A vacuum nozzle's rubber tip sits on this sprung plunger, which gives when the machine presses a part down. Heights count from the nozzle's shoulder, up positive.

- Guide: 3 mm bore from -7.9 mm, where its mouth has a 0.15 mm chamfer, to a floor at 7 mm. The joint must hold 60 kPa of vacuum without a rubber seal.
- Travel 2.5 mm upward from rest. The floor ends it.
- A fixed key pin, 1.4 mm across, enters from the side at -2.3 mm and ends 0.95 mm from the axis. It must stop rotation to within half a degree, and keep the part from falling out.
- A plastic spring seat, 1.7 mm high, is moulded on with its top at -14.9 mm.
- The tip's top face lies at -18.7 mm; its socket is 2.1 mm across and 2.5 mm deep, and stretches.
- Air way at least 1.6 mm.
- Sideways knock: 30 N at -21.2 mm.
- 5,000 a year.

With no room for a rubber seal, the fit itself must seal. The slider is 420 stainless, turned, hardened and ground to 2.994 mm, which leaves 0.006 mm of play for a film of grease. The shortest sealing length, below the slot at rest, is 1.95 mm.

The key slot is 1.42 mm wide. Its 0.01 mm a side, at about 1.3 mm from the axis, allows ±0.44°. Its upper end rests on the pin and retains the slider; at full travel 0.3 mm remains at the other end, so the guide's floor stops it first.

The slot breaks into the 1.8 mm bore and is the weak section. The knock puts about 340 N·mm there, or 275 MPa, well within hardened 420.

Lower down the bore narrows to 1.6 mm. A 2.4 mm groove anchors the spring seat, and a 2.5 mm barb stretches the tip's socket and holds it.

The model, in build123d:

```python
"""Slider."""

from math import cos, radians, sin, tan
from build123d import *

LEAD_IN = 0.3
DRILL_POINT = tan(radians(31))  # depth of a 118 degree point for each mm of radius
SLIDER_PLAY = 0.006
GUIDE_D = 3
KEY_DROP = 2.3
DOG_D = 1.4
TIP_TRAVEL = 2.5
SLIDER_TOP, SLIDER_SLOT_DEPTH, SLIDER_SLOT_R, SLIDER_SLOT_SPARE = 4.5, 1.25, 0.6, 0.3
DOG_PLAY = 0.02  # key pin and slot are hardened and ground, and slide with the pin a little off centre; the tip turns 0.44 degrees either way
SLIDER_SLOT_W, SLIDER_SLOT_L = DOG_D + DOG_PLAY, TIP_TRAVEL + DOG_D + SLIDER_SLOT_SPARE
SLIDER_SLOT_AT = DOG_D / 2 - KEY_DROP - SLIDER_SLOT_L / 2
SLIDER_BORE, SLIDER_TOP_BORE, SLIDER_STEP = 1.6, 1.8, -8.5
SLIDER_D = GUIDE_D - SLIDER_PLAY
SLIDER_NECK_D, SEAT_DROP, TIP_DROP = 2.7, 14.9, 18.7
SLIDER_SPIGOT_D, SLIDER_SPIGOT_H, TIP_BARB_D, TIP_BARB_H = 2.3, 2.5, 2.5, 1.2
SEAT_H = 1.7
SEAT_BORE, TIP_SOCKET_D = 2.4, 2.1  # the seat is moulded into a groove of the slider


def polar(radius, angle, *height):
    return (radius * cos(radians(angle)), radius * sin(radians(angle)), *height)


def half_section(points):
    """The sketch that a round piece is revolved from: (radius, height) corners."""
    with BuildSketch(Plane.XZ) as section:
        Polygon(*points, align=None)
    return section.sketch


def radial_plane(radius, angle, height):
    """A plane that looks outward from the axis."""
    return Plane(polar(radius, angle, height), x_dir=(0, 0, 1), z_dir=polar(1, angle, 0))


def slider_outline():
    """The outside from the barb for the tip upward, in the nozzle's heights."""
    r, neck, spigot, barb, foot = SLIDER_D / 2, SLIDER_NECK_D / 2, SLIDER_SPIGOT_D / 2, TIP_BARB_D / 2, -TIP_DROP - SLIDER_SPIGOT_H
    return [(TIP_SOCKET_D / 2, foot), (barb, foot + TIP_BARB_H - LEAD_IN), (barb, foot + TIP_BARB_H), (spigot, foot + TIP_BARB_H), (spigot, -TIP_DROP), (neck, -TIP_DROP), (neck, -SEAT_DROP - SEAT_H),
            (SEAT_BORE / 2, -SEAT_DROP - SEAT_H), (SEAT_BORE / 2, -SEAT_DROP), (r, -SEAT_DROP), (r, SLIDER_TOP - LEAD_IN), (r - LEAD_IN, SLIDER_TOP)]


outline, bore, wide = slider_outline(), SLIDER_BORE / 2, SLIDER_TOP_BORE / 2
with BuildPart() as slider:
    revolve(half_section([(bore, outline[0][1]), *outline, (wide, SLIDER_TOP), (wide, SLIDER_STEP), (bore, SLIDER_STEP - (wide - bore) * DRILL_POINT)]), Axis.Z)
    # the slot's flanks key the slider, and its upper end retains it
    with BuildSketch(radial_plane(SLIDER_D / 2, 0, SLIDER_SLOT_AT)):
        RectangleRounded(SLIDER_SLOT_L, SLIDER_SLOT_W, SLIDER_SLOT_R)
    extrude(amount=-SLIDER_SLOT_DEPTH, mode=Mode.SUBTRACT)

result = slider.part
```
